- Upper shell of a patient lift's control box, 2,400 a year. Splash-proof to IP24, flame-retardant, struck by hand at the stop button.
- Datum: lower end, centre line, seam level; (along, across, up).
- Lower shell: 135 x 114 outline, corners 6. Its rim has a groove 0.9 to 2.1 in from the outside, 3 deep, with a 1.5 sponge cord. Screw bosses at (11 and 122, ±46).
- Three sockets lie in the seam at the lower end, across -26, 12 and 34. Their rubber collars need 18, 18 and 10 mm openings.
- Two battery contacts, 8 mm, pass the upper end at (±24 across, 29.5 up).
- Display board: screws at (30 and 80, ±21), front face 30.6 up. The display's face is 35.6 up, 18 x 24 visible, centred at 43.
- Through the top: stop switch 16.2 at 104, lamp 3 at 79, two pen-operated keys at (62, ±9).

The display's face at 35.6 mm sets the depth. With 0.4 mm of air and the top wall over it, the shell is 39 deep. Walls are 3 mm, in flame-retardant ABS, with 1° of draft.

Water is kept out at the seam by a tongue 0.9 thick and 2 high. It leaves the 1.5 mm cord 1 mm of groove, so the cord is squeezed by a third. The sockets' openings are split by the seam, half in each shell, so finished leads can be laid in. They also open in the mould's direction. Only the contacts' holes need a slide, at the upper end.

The top has a shallow recess for one foil. It covers the lens's rim and the two key holes, which are 10 mm wide for a pen to press through. The lens sits on a step round the window. Four pillars take the case screws in deep wells, and four smaller ones carry the display board. The long upper edges are bevelled.

The part in build123d (millimetres):

```python
"""Control cover. x runs along from 484 at the lower end, y across from the centre line, z up from 86 at the seam."""

import functools
import math
from build123d import *

SIDES = (-1, 1)  # right, left
MOULD_DRAFT = 1
BOX_SPAN = (484, 619)
BOX_HALF = 57
BOX_LEVELS = (48, 86, 125)
BOX_WALL = 3
BOX_WELLS = (495, 606)
WELL_Y = 46
BOX_WAIST, BOX_SHELF = 49.5, (59, 62)  # the lower shell's rebate, which this part does not use: half width, and the shelf's inner and outer level
STOP_X, WINDOW_X, WINDOW, PEN_HOLES, LAMP_X = 588, 527, (18, 24), (546, 9), 563
FOIL_SPAN, FOIL_W, FOIL_T = (500, 614), 38, 0.2
SOCKETS = {"actuator": (-26, 16), "handset": (12, 16), "charger": (34, 8)}  # y, hole
CONTACT_Y, CONTACT_Z, CONTACT_D = 24, 115.5, 8
DISPLAY_BOARD, DISPLAY_AT = (58, 50), (539, 115)
BOARD_T = 1.6
TONGUE = (1.05, 1.95)
TONGUE_H = 2
sin, cos, tan = (lambda a, f=f: f(math.radians(a)) for f in (math.sin, math.cos, math.tan))


def rounded(corners):
    """A face from its corners (x, y) or (x, y, radius)."""
    points, edges = [Vector(c[0], c[1]) for c in corners], []
    ends = []
    for k, corner in enumerate(corners):
        p, radius = points[k], corner[2] if len(corner) > 2 else 0
        u, v = (points[k - 1] - p).normalized(), (points[(k + 1) % len(points)] - p).normalized()
        half = u.get_angle(v) / 2
        reach = radius / tan(half)
        ends.append((p + u * reach, p + (u + v).normalized() * (radius / sin(half) - radius) if radius else None, p + v * reach))
    for (start, middle, end), following in zip(ends, ends[1:] + ends[:1]):
        if middle is not None:
            edges.append(Edge.make_three_point_arc(start, middle, end))
        if (following[0] - end).length > 1e-5:
            edges.append(Edge.make_line(end, following[0]))
    face = Face(Wire(edges))
    return face if face.normal_at().Z > 0 else -face


def inset(corners, by):
    """The same corners, moved inward."""
    points = [Vector(c[0], c[1]) for c in corners]
    way = math.copysign(1, sum(a.cross(b).Z for a, b in zip(points, points[1:] + points[:1])))
    moved = []
    for k, corner in enumerate(corners):
        u, v = (points[k] - points[k - 1]).normalized(), (points[(k + 1) % len(points)] - points[k]).normalized()
        p = points[k] + Vector(-u.Y - v.Y, u.X + v.X) * (way * by / (1 + u.dot(v)))
        radius = corner[2] if len(corner) > 2 else 0
        moved.append((p.X, p.Y, radius and max(radius - math.copysign(1, u.cross(v).Z) * way * by, 0.4)))
    return moved


def oblong(x0, x1, y0, y1, radius=0):
    return [(x0, y0, radius), (x1, y0, radius), (x1, y1, radius), (x0, y1, radius)]


def drafted(corners, z0, z1, draft, plane=Plane.XY):
    """A prism that has these corners at z0 and narrows toward z1."""
    return Solid.make_loft([(plane.offset(z) * rounded(inset(corners, abs(z - z0) * tan(draft)))).outer_wire() for z in (z0, z1)], ruled=True)


def prism(corners, z0, z1, plane=Plane.XY):
    return Solid.extrude(plane.offset(z0) * rounded(corners), plane.z_dir * (z1 - z0))


def rod(at, way, d, length, draft=0):
    """A cylinder, or with draft a cone that narrows from its start."""
    plane = Plane(at, z_dir=way)
    return Solid.make_cone(d / 2, d / 2 - length * tan(draft), length, plane) if draft else Solid.make_cylinder(d / 2, length, plane)


def band(plan, across, z0, z1):
    """A strip round a shell's rim, between two distances from its outside."""
    return prism(inset(plan, across[0]), z0, z1) - prism(inset(plan, across[1]), z0, z1)


def tongue(plan, seam):
    return band(plan, TONGUE, seam - TONGUE_H, seam)


X = Vector(1, 0, 0)
Z = Vector(0, 0, 1)
BOX_FLOOR, BOX_SEAM, BOX_TOP = BOX_LEVELS
SMALL_PILOT = 2.3
SMALL_CLEAR = 3.2
DISPLAY_HOLES = [(DISPLAY_AT[0] + x * (DISPLAY_BOARD[0] / 2 - 4), y * (DISPLAY_BOARD[1] / 2 - 4)) for x in SIDES for y in SIDES]
STOP_HOLE, LENS_T, KEY_HOLE, LAMP_D = 16.2, 1, 10, 3
SOCKET_SEAL, SEAL_SQUEEZE = 1.25, 0.25  # a rubber collar round each socket, which the two shells squeeze
FOIL_Z, FOIL_PLAN = BOX_TOP - FOIL_T, oblong(*FOIL_SPAN, -FOIL_W / 2, FOIL_W / 2, 2)
BOX_PLAN = oblong(*BOX_SPAN, -BOX_HALF, BOX_HALF, 6)


@functools.cache
def box_form(span, way, under=0):
    """The upper (1) or lower (-1) shell's body; the upper one has bevelled long edges, the lower one is rebated."""
    plan = inset(oblong(*span, -BOX_HALF, BOX_HALF, 6), under)
    far = BOX_LEVELS[1 + way] - way * under
    with BuildPart() as form:
        add(drafted(plan, BOX_SEAM - way * bool(under), far, MOULD_DRAFT))
        if way > 0:
            for side in SIDES:
                add(prism([(side * (BOX_HALF - 26), far + 1), (side * (BOX_HALF + 4), far - 4.3), (side * (BOX_HALF + 4), far + 1)], span[0] - 1, span[1] + 1, Plane.YZ),
                    mode=Mode.SUBTRACT)
        fillet([e for e in form.edges() if way * (e.center().Z - far) > -6
                and not (e.geom_type == GeomType.LINE and abs(e.center().Y) < BOX_HALF - 10 and e.length > 100)], max(4 - under, 1.5))
        if way < 0:
            half = [(BOX_WAIST - 0.15, BOX_FLOOR, 4.5), (BOX_WAIST, BOX_SHELF[0], 0.6),
                    *((BOX_HALF + 0.1 + (z - BOX_SEAM) * tan(MOULD_DRAFT), z, r) for z, r in ((BOX_SHELF[1], 4.8), (BOX_SEAM + 10, 0)))]
            add(prism(inset([*half, *((-c[0], *c[1:]) for c in reversed(half))], under), span[0] - 1, span[1] + 1, Plane.YZ), mode=Mode.INTERSECT)
    return form.part


def well_places(xs):
    return [(x, side * WELL_Y) for x in xs for side in SIDES]


def wells(xs):
    return [rod((x, y, BOX_TOP), -Z, 6.8, BOX_TOP - BOX_SEAM - 3, 0.6) + rod((x, y, BOX_TOP), -Z, SMALL_CLEAR, BOX_TOP - BOX_SEAM) for x, y in well_places(xs)]


def notch(at, d, length, lip=0):
    """A round way along x through a seam; it goes straight on down through a tongue or lap that deep."""
    way = rod(at, X, d, length)
    return way + Pos(at) * prism(oblong(0, length, -d / 2, d / 2), -lip, 0) if lip else way


def socket_notches(lip=0):
    return [notch((BOX_SPAN[0] - 2, y, BOX_SEAM), d + 2 * (SOCKET_SEAL - SEAL_SQUEEZE), BOX_WALL + 4, lip) for y, d in SOCKETS.values()]


def contact_holes(x, length=8):
    return [rod((x - 4, side * CONTACT_Y, CONTACT_Z), X, CONTACT_D, length) for side in SIDES]


WINDOW_PLAN = oblong(WINDOW_X - WINDOW[0] / 2, WINDOW_X + WINDOW[0] / 2, -WINDOW[1] / 2, WINDOW[1] / 2, 1)
FOIL_HOLES = [(STOP_X, 0, STOP_HOLE), (LAMP_X, 0, LAMP_D + 0.15)]


def control_cover_openings():
    """The keys' holes lie under the foil."""
    through = [rod((x, y, BOX_TOP + 1), -Z, d, BOX_WALL + 1.5) for x, y, d in [*FOIL_HOLES, *((PEN_HOLES[0], side * PEN_HOLES[1], KEY_HOLE) for side in SIDES)]]
    window = prism(WINDOW_PLAN, BOX_TOP - BOX_WALL - 0.5, BOX_TOP)
    lens = prism(inset(WINDOW_PLAN, -2), FOIL_Z - LENS_T, BOX_TOP + 1)
    return [*wells(BOX_WELLS), prism(inset(FOIL_PLAN, -0.3), FOIL_Z, BOX_TOP + 1).fuse(*through, window, lens)]


def pillar(x, y, z0, z1, d):
    """A boss that grows from its free end at z0 to the wall at z1."""
    return rod((x, y, z0), Z * (z1 - z0), d, abs(z1 - z0), -0.6)


def pilot(x, y, z, way, depth=10, d=SMALL_PILOT):
    return rod((x, y, z), Z * way, d + 0.1, depth, 0.5)


with BuildPart() as cover:
    add(box_form(BOX_SPAN, 1))
    add(box_form(BOX_SPAN, 1, BOX_WALL), mode=Mode.SUBTRACT)
    add([tongue(BOX_PLAN, BOX_SEAM), *(pillar(x, y, BOX_SEAM, BOX_TOP - 3.1, 9.4) for x, y in well_places(BOX_WELLS))])
    add([pillar(x, y, DISPLAY_AT[1] + BOARD_T, BOX_TOP - 1, 5.4) for x, y in DISPLAY_HOLES])
    add([pilot(x, y, DISPLAY_AT[1] + BOARD_T, 1, 6.4, 1.8) for x, y in DISPLAY_HOLES], mode=Mode.SUBTRACT)
    add([*control_cover_openings(), *socket_notches(TONGUE_H), *contact_holes(BOX_SPAN[1] - 1)], mode=Mode.SUBTRACT)

result = cover.part
```
